As a robot tool slides home, a small shock absorber on the fixed half brakes it by pushing against a pin under the moving plate. Datum: the floor of a recess in that plate, 12.5 mm across and 2.2 deep.

- Below the floor a 10 mm hole runs 9.8 mm to the plate's underside.
- A key is later screwed flat over the recess; nothing may stand above it.
- The absorber's steel button, 6 mm across, meets the pin sideways, centred 27.3 mm below the floor.
- The fixed block lies 38.3 mm below the floor and passes underneath.
- 1.25 kN sideways, at every stroke, over two shifts.
- The pin goes in from above once the slide is together, and comes out the same way.
- Dry, dusty; 300 a year.

This is a short cantilever that is loaded at every stroke. The button pushes 17.5 mm below the plate, so a pin of 9.97 mm bends with 22 N m and sees 225 MPa. 42CrMo4 at 30 HRC stands that in repeated loading. It is turned from bar bought in that state, and the tip is hardened where the button presses and rubs.

The length under the head is 32 mm. The tip is then 4.7 mm below the button's centre, so the button's 3 mm radius lands wholly on the cylinder, above the 1 mm chamfer. The block is still 6.3 mm away.

A head 12 mm across and 2 high rests on the recess floor and stays 0.2 mm below the key, which shuts it in; no thread or press fit is needed, and 0.03 mm of play lets it drop in by hand. It is blackened.

The part in FreeCAD (millimetres):

```python
"""Striker pin. Its head bears at z = 0."""

import FreeCAD as App
import Part
from FreeCAD import Vector

edge = 0.5  # edges and lead-ins, 45 degrees
wide_lead = 1  # chamfer at the tip, 45 degrees
striker_d, striker_play, striker_length = 10, 0.03, 32
striker_head_d = 12
striker_head_height = 2


def top_edges(part):
    return max(part.Faces, key=lambda f: f.CenterOfMass.z).OuterWire.Edges


def bottom_edges(part):
    return min(part.Faces, key=lambda f: f.CenterOfMass.z).OuterWire.Edges


pin = Part.makeCylinder((striker_d - striker_play) / 2, striker_length, Vector(0, 0, -striker_length))
pin = pin.makeChamfer(wide_lead, bottom_edges(pin))
head = Part.makeCylinder(striker_head_d / 2, striker_head_height)
head = head.makeChamfer(edge, top_edges(head))

result = pin.fuse(head).removeSplitter()
Part.show(result)
```
